This is the output half of a small gearbox behind a toy tank's wheel; a cover with the motor closes it.

Datum: the output axis, and the face that lies on the vehicle's side plate. x points to the motor.
- Side plate: 2 mm thick, with an 11 mm hole on the output axis and 2.4 mm holes at x = 29.5, y = ±7.5. Screws of 2.2 mm pass through these into the cover.
- Cover: meets the case 8 mm from the datum. Two more 2.2 mm screws at x = -9.7, y = ±9.2 hold it to the case; their heads bear on the datum face, where the side plate's end is bevelled clear of them.
- Output shaft: glass-filled nylon, 8 mm journal, 160 rpm, up to 45 N sideways. Its gear is 20.7 mm across, and its 3 mm tail turns in the cover.
- Two fixed 2 mm steel pins carry the other gears: an 18 mm one at x = 12.5, also held in the cover, and a 12 mm one at x = 22, held only here. Gears start 2.1 and 5.7 mm from the datum.
- Other parts of the frame begin at x = 43.
- Greased for life. 120,000 a year.

The case is housing and bearing at once, so I mould it in acetal, which lets the greased shaft run without a bush. The journal bore is 8.2 mm and 4 mm long, of which the chamfer at its inner mouth takes 0.4 mm; 45 N on 8 x 3.6 mm is about 1.6 MPa at 0.07 m/s, which greased acetal bears. The glass in the shaft wears acetal faster than smooth steel would, so the bore's wear is still to be measured in a life test before the series starts.

The bore runs on into a collar of 10.8 mm that stands 2.5 mm out of the face. It centres the gearbox in the side plate's hole and lengthens the bearing.

The cup is 49 x 25 mm with 1.5 mm walls, rounded inside. Both pins are pressed into 1.98 mm holes. The short pin has no second support, so its boss rises to 5.5 mm and grips 4.7 mm of it. The long pin needs only a low boss under the lowest gear, which ends 1.9 mm from the datum.

Four bosses of 4.6 mm carry the screws up to the seam. All holes lie along the mould's pull, so there are no slides.

The part in FreeCAD (millimetres):

```python
"""Drive case."""

import math
import FreeCAD as App
import Part
from FreeCAD import Vector

SIDES = (-1, 1)
DRAFT = 1
DEEP_DRAFT = 0.6
RUNNING, LEAD_IN = 0.2, 0.4  # play of a moulded bore on its shaft, and the chamfer at its mouth
INSIDE_CORNER = 0.8
CLEAR = 2.4
BOSS = 4.6
CASE_HEIGHT = 25
CASE_WALL = 1.5
CASE_CORNER = 1.2
CASE_SEAM = 8
DRIVE_CASE_ENDS = (-13, 36)
FINE = 0.5
PINION_TEETH = 10
SMALL_TEETH = 28
LARGE_TEETH = 40
LAYER = 3.6
LOWEST_LAYER = 2.1
GEAR_PIN_SEAT = 1.98
PIN_BOSS = 4.4
JOURNAL = 8
DRIVE_PILOT = 10.8
DRIVE_MOUNTS = [(29.5, side * 7.5) for side in SIDES]
DRIVE_SCREWS = [(-9.7, side * 9.2) for side in SIDES]


def lean(height, angle=DRAFT):
    return abs(height) * math.tan(math.radians(angle))


def rectangle(x0, x1, y0, y1, radius, z):
    up = Vector(0, 0, 1)
    left, right, front, back = x0 + radius, x1 - radius, y0 + radius, y1 - radius
    return Part.Wire([
        Part.makeLine(Vector(left, y0, z), Vector(right, y0, z)),
        Part.makeCircle(radius, Vector(right, front, z), up, 270, 360),
        Part.makeLine(Vector(x1, front, z), Vector(x1, back, z)),
        Part.makeCircle(radius, Vector(right, back, z), up, 0, 90),
        Part.makeLine(Vector(right, y1, z), Vector(left, y1, z)),
        Part.makeCircle(radius, Vector(left, back, z), up, 90, 180),
        Part.makeLine(Vector(x0, back, z), Vector(x0, front, z)),
        Part.makeCircle(radius, Vector(left, front, z), up, 180, 270),
    ])


def centres(teeth):
    """From a fine gear to the pinion that drives it."""
    return FINE * (teeth + PINION_TEETH) / 2


def pad(diameter, spots, start, end, draft=0):
    """Extrudes discs from start to end, narrowing toward the end by the draft."""
    height = abs(end - start)
    way = Vector(0, 0, 1 if end > start else -1)
    radius = diameter / 2
    if not draft:
        return [Part.makeCylinder(radius, height, Vector(x, y, start), way) for x, y in spots]
    return [Part.makeCone(radius, radius - lean(height, draft), height, Vector(x, y, start), way) for x, y in spots]


def hollow(wall, mouth, floor):
    """The room of a moulded cup, rounded between its walls and its floor."""
    room = drive_block(wall, mouth, floor)
    edges = [e for e in room.Edges if abs(e.CenterOfMass.z - floor) < 1e-4]
    return room.makeFillet(INSIDE_CORNER, edges)


def cored(diameter, spots, mouth, floor):
    """Moulded holes: that diameter at the floor, with draft toward the mouth."""
    return pad(diameter + 2 * lean(floor - mouth, DEEP_DRAFT), spots, mouth, floor, DEEP_DRAFT)


def lead_in(diameter, at, mouth, way, size=LEAD_IN):
    """Chamfers the mouth of a hole that goes up (1) or down (-1) from there."""
    return Part.makeCone(diameter / 2 + size, diameter / 4, size + diameter / 4, Vector(*at, mouth), Vector(0, 0, way))


SECOND_LAYER = LOWEST_LAYER + LAYER
FAST_PIN = centres(LARGE_TEETH)
FAST_MOTOR = FAST_PIN + centres(SMALL_TEETH)
DRIVE_TRAIN = dict(third=(FAST_PIN, 0), second=(FAST_MOTOR, 0))
SHORT_PIN_Z = 0.8


def drive_outline(wall, z, inset=0.0):
    side = wall + inset
    return rectangle(DRIVE_CASE_ENDS[0] + side, DRIVE_CASE_ENDS[1] - side,
                     side - CASE_HEIGHT / 2, CASE_HEIGHT / 2 - side, CASE_CORNER - inset, z)


def drive_block(wall, mouth, floor):
    """The drafted block inside the outline, narrowing toward the floor."""
    return Part.makeLoft([drive_outline(wall, floor, lean(mouth - floor)), drive_outline(wall, mouth)], True, True)


def case_cup(collar):
    """The output side of a gear case, with the pilot round its journal."""
    cup = drive_block(0, CASE_SEAM, 0).cut(hollow(CASE_WALL, CASE_SEAM, CASE_WALL))
    cup = cup.multiFuse(pad(collar, [(0, 0)], 0, -2.5, DRAFT))
    for tool in cored(JOURNAL + RUNNING, [(0, 0)], CASE_WALL, -2.5):
        cup = cup.cut(tool)
    return cup.cut(lead_in(JOURNAL + RUNNING, (0, 0), CASE_WALL, -1))


case = case_cup(DRIVE_PILOT)

bosses = pad(BOSS, DRIVE_MOUNTS + DRIVE_SCREWS, 1, CASE_SEAM, DRAFT)
bosses += pad(PIN_BOSS, [DRIVE_TRAIN["second"]], 1, SECOND_LAYER - 0.2, DRAFT)
bosses += pad(PIN_BOSS - 0.8, [DRIVE_TRAIN["third"]], 1, LOWEST_LAYER - 0.2)
case = case.multiFuse(bosses).removeSplitter()

holes = pad(GEAR_PIN_SEAT, [DRIVE_TRAIN["second"]], SECOND_LAYER, SHORT_PIN_Z)
holes += pad(GEAR_PIN_SEAT, [DRIVE_TRAIN["third"]], 0, LOWEST_LAYER)
holes += cored(CLEAR, DRIVE_MOUNTS + DRIVE_SCREWS, CASE_SEAM, 0)
for hole in holes:
    case = case.cut(hole)

result = case.removeSplitter()
Part.show(result)
```
